A small obstacle scanner stands on the flat nose of a cart. It weighs 0.2 kg and has no other hold than this piece, which also shields it from hands and cartons above.

Measured from the foot of the scanner's flat back, on its middle line:

- The scanner is 60 mm wide, 60 deep and 52 high, with a round front.
- It looks out through a band 24 to 36 mm up, round its front and along its sides to 14 mm ahead of the back. This view stays free.
- Its back has two M4 threads, 30 mm apart and 30 mm up.
- The nose has two M4 nuts 15 mm behind the back, 40 mm apart.
- A wall rises 29 mm behind the back.

Dry, indoor use. Yearly need: 200.

Everything that may be touched lies behind or above the scanner, so one strip of sheet does the job: a foot, an upright and a roof. It is 2 mm DC01, 66 mm wide, laser-cut, bent twice and painted.

The upright lies flat on the scanner's back, where two screws pull it tight. The foot runs backward to the nose's nuts and ends 24 mm behind the scanner, 5 mm short of the wall. With no side walls, the view stays open.

The roof's underside is 54 mm up, 2 mm over the case, so a light push doesn't reach it. It reaches 5 mm past the scanner's front and 3 mm past each side. The two front corners are rounded by 8 mm, because hands pass there. All four holes are 4.5 mm.

The model, in CadQuery:

```python
"""Scanner roof. The foot of the scanner's back, on its middle line, lies at (-196, 0, 175); the scanner looks toward -x, and z points up."""

import cadquery as cq

NOSE_Z = 175
SCANNER_AT = (-226, 52)
SCANNER_D = 60
ROOF_T = 2
ROOF_Z = 229
SCANNER_BACK, SCANNER_SCREWS, ROOF_FOOT = SCANNER_AT[0] + SCANNER_D / 2, (30, 205), 24
CLEAR = {3: 3.4, 4: 4.5, 5: 5.5, 6: 6.6, 8: 9, 10: 11}  # clearance holes
SIDES = (-1, 1)

ROOF_SCREWS = [(SCANNER_BACK + ROOF_FOOT - 9, s * 20) for s in SIDES]

front, back, top, w = SCANNER_AT[0] - SCANNER_D / 2 - 5, SCANNER_BACK, ROOF_Z + ROOF_T, SCANNER_D / 2 + 3

# The bends' inside radius is ROOF_T.
roof = (
    cq.Workplane("XZ")
    .moveTo(back + ROOF_FOOT, NOSE_Z)
    .lineTo(back + 2 * ROOF_T, NOSE_Z)
    .tangentArcPoint((-2 * ROOF_T, 2 * ROOF_T))
    .lineTo(back, ROOF_Z - ROOF_T)
    .tangentArcPoint((-ROOF_T, ROOF_T))
    .lineTo(front, ROOF_Z)
    .lineTo(front, top)
    .lineTo(back - ROOF_T, top)
    .tangentArcPoint((2 * ROOF_T, -2 * ROOF_T))
    .lineTo(back + ROOF_T, NOSE_Z + 2 * ROOF_T)
    .tangentArcPoint((ROOF_T, -ROOF_T))
    .lineTo(back + ROOF_FOOT, NOSE_Z + ROOF_T)
    .close()
    .extrude(w, both=True)
    .faces("<X")
    .edges("|Z")
    .fillet(8)
)

foot_holes = (
    cq.Workplane("XY", origin=(0, 0, NOSE_Z))
    .pushPoints(ROOF_SCREWS)
    .circle(CLEAR[4] / 2)
    .extrude(ROOF_T)
)
scanner_holes = (
    cq.Workplane("YZ", origin=(back, 0, 0))
    .pushPoints([(s * SCANNER_SCREWS[0] / 2, SCANNER_SCREWS[1]) for s in SIDES])
    .circle(CLEAR[4] / 2)
    .extrude(ROOF_T)
)

result = roof.cut(foot_holes).cut(scanner_holes)
```
